- A robot's flat hand, which seems to hold a serving tray by its right side. The tray rests on steel inside it, so the hand carries only itself and bumps.
- Datum: lower edge of the tray's side, in line with the forearm shell's end. Sizes ahead, up and outward, mm.
- Tray's side: 2.5 thick, 92 high, from 2 to 328 ahead, leaning in 3° toward its top.
- M4 screws come from inside the tray at 37 and 197 ahead, 21 up the side.
- Forearm's end: from 12 below to 54 above the datum, and out to 21.
- To stay inside the base's width, the hand may reach 25 outward.
- It must not rise above the tray's rim.
- Food splashes, daily wiping. 60 a year.

With 25 mm of room, this can only be half a hand: a palm cut to the tray's 3° side, with the fingers and a thumb modelled outside it. Resin printing gives that form without a mould, and paint seals it.

It starts 2 mm ahead of the forearm, so the two painted ends don't touch, and runs to 326 mm, just short of the tray's front. At the wrist it matches the forearm's height and its 21 mm reach. The thumb ends 88 mm up, under the rim.

The palm is hollow as far as the knuckles, with a 2.5 mm outer wall; the tray's side closes it. The fingers stay solid, because they are thin and three grooves part them.

Two 13 mm bosses are left in the hollow for bonded M4 inserts. At the front one the hand is about 15.7 mm thick, so the 10 mm hole leaves some 5.7 mm of skin.

The part in build123d (millimetres):

```python
"""Right hand. The origin is on the floor under the robot's spine: -y is ahead, -x outward, z up. The brief's datum lies at x -295, y -93, z 984."""

import functools
import math
from build123d import *

WALL = 2.5  # of the figure's shells
INSERT_L, INSERT_PLAY = {3: 6, 4: 8}, 0.1  # knurled brass inserts, bonded in
BOSS_D = 13  # round an M4 screw or insert
TOP_Z, TOP_T = 160, 10
TOP_TOP = TOP_Z + TOP_T
LEG_LEAN, LEG_TURN = 8, 40  # a leg leans so far, toward so many degrees behind inboard: that brings the tray's middle inside the wheelbase
LEG_IN, LEG_BACK = (math.tan(math.radians(LEG_LEAN)) * share(math.radians(LEG_TURN)) for share in (math.cos, math.sin))  # for each mm of height
PLATE_T = 8
LEG_Z = TOP_TOP + PLATE_T
HIP_Z = 955
LEG_RISE = HIP_Z - PLATE_T - LEG_Z
BOX = 30
SHOULDER_PLATE_Z = 1229
ARM_LEAN = 18
FOREARM_BAR = (40, 20)
TRAY = (590, 326, 92)  # at its lower edge
TRAY_Z = 984
TRAY_DRAFT = 3
BOTTOM_T = 1
HAND_SCREW_YS = (-130, -290)
WRIST_Y, WRIST_GAP = -93, 2
FOREARM_Z = TRAY_Z + BOTTOM_T + FOREARM_BAR[0] / 2
ELBOW_Y = (SHOULDER_PLATE_Z - FOREARM_Z) * math.tan(math.radians(ARM_LEAN))  # where the axes of upper arm and forearm cross
FOOT = ((205, 139, 242, -151, 66, 2.6, 3.6), (240, 137, 239, -148, 65, 2.6, 3.6), (268, 135, 235, -139, 61, 2.6, 3.2), (292, 134, 231, -120, 56, 2.5, 2.8),
        (313, 136, 226, -88, 52, 2.4, 2.4), (327, 139, 222, -57, 47, 2.2, 2.2), (335, 142, 219, -40, 44, 2.2, 2.2))
LEG = tuple((*row, 2.2, 2.2) for row in (
    (320, 145, 217, -37, 43), (349, 143, 216, -36, 42), (390, 139, 214, -36, 44), (432, 132, 213, -38, 48), (474, 123, 213, -40, 56), (510, 116, 215, -42, 60),
    (549, 111, 213, -44, 57), (578, 110, 207, -45, 51), (603, 107, 201, -46, 47), (664, 95, 198, -50, 50), (700, 83, 198, -56, 56), (740, 71, 198, -62, 62),
    (780, 60, 197, -67, 68), (819, 50, 192, -70, 71), (859, 44, 182, -69, 71), (897, 41, 169, -66, 69), (943, 40, 146, -60, 64)))
ARM = ((-235, 176, 242, -31, 31, 3, 3), (-192, 174, 246, -33, 33, 3, 3), (-145, 170, 246, -36, 36, 2.7, 2.7), (-98, 167, 244, -39, 40, 2.4, 2.6),  # along the arm from the elbow
       (-49, 164, 243, -41, 60, 2.4, 2.6), (0, 165, 241, -42, 43, 2.5, 2.5), (40, 164, 238, -44, 39, 2.5, 2.6), (85, 161, 235, -47, 38, 2.6, 2.8),
       (125, 165, 232, -48, 38, 3, 3), (185, 166, 232, -42, 47, 3.2, 3.4))
SHOULDER_CAP = tuple((*row, 2.6, 2.6) for row in (
    (1162, 130, 227, -45, 45), (1185, 118, 241, -51, 51), (1200, 112, 246, -53, 53), (1214, 110, 248, -54, 54), (1228, 110, 246, -53, 53), (1242, 112, 239, -49, 49),
    (1253, 118, 226, -43, 43), (1261, 130, 204, -31, 31), (1265, 150, 178, -12, 12)))
KNEECAP = ((18, 106, 196, 576, 668, 2.6, 4), (40, 108, 193, 574, 663, 2.5, 4), (52, 113, 189, 578, 659, 2.4, 3.6), (59, 124, 178, 591, 651, 2.3, 2.8), (62, 148, 154, 618, 625, 2, 2))  # forward; x; z
HAND = ((90, 246, 316, 972, 1038, 3, 3), (130, 262, 316, 972, 1039, 3, 3), (200, 268, 314, 972, 1041, 3, 3), (261, 270, 312, 972, 1048, 3.2, 3.2), (296, 275, 309, 970, 1055, 4, 4),
        (317, 277, 307, 964, 1058, 5, 5), (371, 281, 304, 964, 1058, 6, 6), (419, 285, 301, 964, 1058, 7, 7))
THUMB = ((211, 288, 308, 1022, 1038, 2, 2), (246, 280, 311, 1030, 1058, 2.2, 2.2), (286, 280, 306, 1047, 1070, 2.4, 2.4), (319, 282, 302, 1053, 1072, 2.4, 2.4), (329, 287, 297, 1061, 1069, 2, 2))
PELVIS = ((823, 22, -18, 18, 2.2, 2.2), (826, 44, -38, 40, 2.2, 2.3), (836, 64, -58, 60, 2.2, 2.3), (856, 89, -76, 79, 2.1, 2.4), (883, 112, -87, 90, 2.1, 2.4),
          (913, 128, -89, 92, 2.1, 2.5), (943, 136, -87, 89, 2.2, 2.6), (972, 135, -84, 85, 2.3, 2.6), (1000, 126, -79, 79, 2.5, 2.6))
WAIST = ((990, 128, -80, 80, 2.4, 2.6), (1010, 114, -74, 73, 2.3, 2.5), (1038, 106, -72, 70, 2.2, 2.4), (1085, 106, -76, 71, 2.1, 2.4), (1096, 107, -78, 72, 2, 2.4),
         (1103, 118, -82, 76, 2, 2.4), (1119, 127, -87, 81, 1.95, 2.4), (1142, 140, -92, 85, 2, 2.4), (1162, 150, -95, 88, 2.05, 2.45))
BUST = ((1040, 111, -82, 77, 1.9, 2.4), (1090, 119, -87, 80, 1.9, 2.4), (1119, 132, -92, 85, 1.95, 2.4), (1142, 145, -97, 89, 2, 2.4), (1165, 156, -101, 93, 2.1, 2.5),
        (1200, 166, -106, 96, 2.3, 2.6), (1226, 170, -109, 95, 2.5, 2.6), (1234, 170, -108, 94, 2.55, 2.6), (1252, 169, -96, 88, 2.6, 2.6), (1266, 163, -83, 80, 2.5, 2.5),
        (1276, 144, -71, 72, 2.3, 2.3), (1284, 114, -62, 65, 2.1, 2.1), (1287, 76, -56, 58, 2, 2), (1292, 62, -52, 54, 2, 2), (1299, 58, -52, 53, 2, 2),
        (1307, 62, -57, 57, 2, 2), (1319, 79, -76, 72, 2, 2))
HELMET = tuple((*row, 2, 2) for row in (
    (1311, 66, -58, 58), (1320, 103, -91, 89), (1337, 135, -119, 117), (1367, 159, -138, 136), (1415, 167, -145, 144), (1465, 159, -136, 136), (1498, 138, -117, 118),
    (1528, 104, -88, 90), (1549, 61, -52, 53), (1559, 18, -16, 16)))
LEG_TOP = LEG_Z + LEG_RISE
ELBOW_R, ARM_SPLAY = 52, 23
FINGERS = 4
PALM = Plane((TRAY[0] / 2, 0, TRAY_Z), x_dir=(0, 1, 0), z_dir=Vector(1, 0, 0).rotate(Axis.Y, -TRAY_DRAFT))  # the tray's left side


def eased(rows, count):
    """Rows at even steps, on curves that pass through the given ones and never overshoot them."""
    steps = [math.hypot(b[0] - a[0], max(abs(v - u) for u, v in zip(a[1:5], b[1:5]))) for a, b in zip(rows, rows[1:])]
    rates = [[(v - u) / h for u, v in zip(a, b)] for a, b, h in zip(rows, rows[1:], steps)]
    slopes = [rates[0], *([2 * p * q / (p + q) if p * q > 0 else 0 for p, q in zip(a, b)] for a, b in zip(rates, rates[1:])), rates[-1]]
    out = []
    for i in range(count):
        s, k = i * sum(steps) / (count - 1), 0
        while k < len(steps) - 1 and s > steps[k]:
            s, k = s - steps[k], k + 1
        t, h = s / steps[k], steps[k]
        out.append([(1 + 2 * t) * (1 - t) ** 2 * a + t * (1 - t) ** 2 * h * p + t * t * (3 - 2 * t) * b + t * t * (t - 1) * h * q
                    for a, b, p, q in zip(rows[k], rows[k + 1], slopes[k], slopes[k + 1])])
    return out


def ring(z, x0, x1, y0, y1, front, back, count=20):
    """Points round one row, from the back."""
    points = []
    for k in range(count):
        angle = 2 * math.pi * (k + 0.5) / count
        u, v = -math.sin(angle), math.cos(angle)
        full = back if v > 0 else front
        r = (abs(u) ** full + abs(v) ** full) ** (-1 / full)
        points.append(Vector((x0 + x1 + r * u * (x1 - x0)) / 2, (y0 + y1 + r * v * (y1 - y0)) / 2, z))
    return points


def forward(point):
    """Lays a skin's rows one ahead of the other."""
    return Vector(point.X, -point.Z, point.Y)


def raked(point):
    """Lays a skin's rows along the leg."""
    return point + Vector(0, min(point.Z - LEG_TOP, 0) * LEG_BACK, 0)


def bent(point):
    """Leans a straight arm back, bends it forward at the elbow, and splays the forearm."""
    lean, sweep = math.radians(ARM_LEAN), math.radians(90 + ARM_LEAN)
    share, up, ahead = min(max(-point.Z / (ELBOW_R * sweep), 0), 1), max(point.Z, 0), max(-point.Z - ELBOW_R * sweep, 0)
    angle, r = share * sweep - lean, ELBOW_R + point.Y
    y = ELBOW_Y - ELBOW_R * math.tan(sweep / 2) + r * math.cos(angle) - ahead - up * math.sin(lean)
    splay = (ELBOW_Y - y) * math.tan(math.radians(ARM_SPLAY)) * math.sin(share * math.pi / 2) ** 2
    return Vector(point.X + splay, y, FOREARM_Z + ELBOW_R - r * math.sin(angle) + up * math.cos(lean))


SECTIONS = {FOOT: (14, raked), LEG: (34, raked), ARM: (23, bent), SHOULDER_CAP: (16, None), KNEECAP: (12, lambda point: raked(forward(point))), HAND: (24, forward), THUMB: (12, forward),
            PELVIS: (20, raked), WAIST: (28, None), BUST: (56, None), HELMET: (24, None)}


@functools.cache
def skin(rows, inset=0):
    """A smooth solid lofted through rows; with an inset, the room that a wall of that thickness leaves in it."""
    count, lay = SECTIONS[rows]
    rows = [row if len(row) == 7 else (row[0], -row[1], *row[1:]) for row in rows]
    rings, sections = [[lay(p) if lay else p for p in ring(*row)] for row in eased(rows, count)], []
    for i, points in enumerate(rings):
        below, above = rings[max(i - 1, 0)], rings[min(i + 1, count - 1)]
        moved = [p - (points[(j + 1) % len(points)] - points[j - 1]).cross(above[j] - below[j]).normalized() * inset for j, p in enumerate(points)]
        if i in (0, count - 1):  # the ends stay flat
            axis = (points[5] - points[0]).cross(points[10] - points[0]).normalized()
            level = sum(p.dot(axis) for p in moved) / len(moved)
            moved = [p + axis * (level - p.dot(axis)) for p in moved]
        sections.append(Wire([Edge.make_spline(moved, periodic=True, parameters=list(range(len(moved) + 1)))]))
    return Solid.make_loft(sections)


def insert_hole(d, play=INSERT_PLAY):
    """For an insert, down from the origin."""
    return Solid.make_cylinder((d + 1 + play) / 2, INSERT_L[d] + 2, Plane.XY.rotated((180, 0, 0)))


HAND_SEATS = [PALM.location * Pos(y, FOREARM_Z - TRAY_Z) for y in HAND_SCREW_YS]


@functools.cache
def make_left_hand():
    """A flat hand, hollow up to the knuckles, and screwed on from inside the tray."""
    tip, knuckle = HAND[-1], HAND[-3]
    with BuildPart(mode=Mode.PRIVATE) as room:
        with BuildSketch(PALM.offset(-1)):
            with Locations((WRIST_Y - WRIST_GAP - 5 * WALL, 2 * WALL)):
                RectangleRounded(knuckle[0] + WRIST_Y - 8 * WALL, HAND[0][4] - TRAY_Z - 4 * WALL, 4, align=(Align.MAX, Align.MIN))
        extrude(amount=BOX)
        add(skin(HAND, WALL), mode=Mode.INTERSECT)
        with Locations(*HAND_SEATS):
            Cylinder(BOSS_D / 2, 2 * BOX, mode=Mode.SUBTRACT)
    with BuildPart() as hand:
        add(skin(HAND))
        add(skin(THUMB))
        split(bisect_by=PALM)
        split(bisect_by=Plane.XZ.offset(WRIST_GAP - WRIST_Y))
        for k in range(1, FINGERS):  # grooves between the fingers
            z = tip[3] + k * (tip[4] - tip[3]) / FINGERS
            way = Vector(knuckle[2] + 1.5 - tip[2], tip[0] - knuckle[0], 0)
            with Locations(Plane((tip[2] + 0.5, -tip[0], z), z_dir=way)):
                Cylinder(2.5, 2 * way.length, mode=Mode.SUBTRACT)
        add(room.part, mode=Mode.SUBTRACT)
        with Locations(*HAND_SEATS):
            add(insert_hole(4), rotation=(180, 0, 0), mode=Mode.SUBTRACT)
    return hand.part


left = make_left_hand()

with BuildPart() as right:
    add(left)
    mirror(about=Plane.YZ, mode=Mode.REPLACE)

result = right.part
```
